A wheel dresser's diamond slide hooks under one side of its rail and is open on the other. This part closes the open side and houses the springing that takes out shake. Heights are from the slide's underside, lengths from its middle.

- Slide: flat joint face, 71 mm long, from height 7 to 22. M4 threads 9 mm deep at ±16, height 17.3. Dowels of 3 mm stand 4 mm out at ±19, height 11.5.
- Rail: a hard upright flank below height 7, 0.005 mm beyond the joint plane. It is 71 mm long, and the slide travels up to 27 mm off its middle.
- Two sprung plugs, 5.9 mm in diameter and 4.5 mm long, with a 1 mm chamfer round the front, need 0.5 mm behind them. They press on the flank with 10 N each and must not fall out when the slide is off the rail.
- Finger grip outside: two M4 screws at ±10, height 12.2, reaching in 5 mm.

No thicker than 10 mm. Gritty surroundings. Make 2,000 a year.

Under heavy loads this plate itself bears on the rail, so it is O1 like the rail: milled, hardened, ground, and lapped on its inner face. The outside is ground together with the slide, and the dowels bring it back to the same place after service.

It is 6.5 mm thick. The counterbores for the M4 screws are 4.2 mm deep, so the 4 mm heads sit below the face and the grip lies flat; 2.3 mm remains under them. The grip's M4 threads go right through.

The plug holes are 6 mm in diameter and 5 mm deep, with a 1.5 mm floor. They are centred at height 4.7, so their top reaches 7.7, and the slide's edge at height 7 overlaps the plugs and keeps them in. Only 10 mm apart, they stay on the rail at both ends of travel: 27 + 5 = 32 mm, with the rail ending at 35.5.

CAD program (CadQuery, mm):

```python
"""Side plate. Closes the way, which is ground while open, and carries the gib plugs; two cap screws behind the grip hold it."""

import cadquery as cq

M4 = 4
CLEAR = {M4: 4.5}
EDGE = 0.8  # chamfer on the outer edges
DOWEL_D = 3
DOWEL_HOLE = 4.5
CHANNEL = 28
BAR_L = 71
WAY_NEAR = -7.5
SLIDE_L, SLIDE_W, SLIDE_H = BAR_L, CHANNEL, 22
SCREW_Z, PLATE_PITCH, PLATE_CBORE = 17.3, 32, 7.3
PLATE_SINK = 4.2
DOWEL_PITCH, DOWEL_Z = 38, 11.5
PLUG_BORE, PLUG_HOLE, PLUG_PITCH, PLUG_Z = 6, 5, 10, 4.7  # off the rail, the roof's edge catches their chamfers
GRIP_Z = 12.2
GRIP_PITCH = 20
ON_FLOOR = (True, True, False)


def pair(pitch):
    return -pitch / 2, pitch / 2


def slide_block():
    """Slide and side plate together, square at the underside, whose middle is the origin of both."""
    block = cq.Workplane("XY").box(SLIDE_L, SLIDE_W, SLIDE_H, centered=ON_FLOOR)
    plan = block.edges("|Z").chamfer(EDGE)
    return block.faces(">Z").edges().chamfer(EDGE).intersect(plan)


face = cq.Workplane("XZ", origin=(0, -SLIDE_W / 2, 0))
joint = cq.Workplane("XZ", origin=(0, WAY_NEAR, 0))

plate = (
    slide_block()
    .intersect(joint.rect(2 * SLIDE_L, 4 * SLIDE_H).extrude(SLIDE_W))
    .edges("<Z and >Y")
    .chamfer(EDGE)
    .copyWorkplane(face)
    .pushPoints([(x, SCREW_Z) for x in pair(PLATE_PITCH)])
    .cboreHole(CLEAR[M4], PLATE_CBORE, PLATE_SINK)
    .copyWorkplane(face)
    .pushPoints([(x, GRIP_Z) for x in pair(GRIP_PITCH)])
    .hole(M4)
    .copyWorkplane(joint)
    .pushPoints([(x, DOWEL_Z) for x in pair(DOWEL_PITCH)])
    .circle(DOWEL_D / 2)
    .cutBlind(DOWEL_HOLE)
    .copyWorkplane(joint)
    .pushPoints([(x, PLUG_Z) for x in pair(PLUG_PITCH)])
    .circle(PLUG_BORE / 2)
    .cutBlind(PLUG_HOLE)
)

result = plate
```
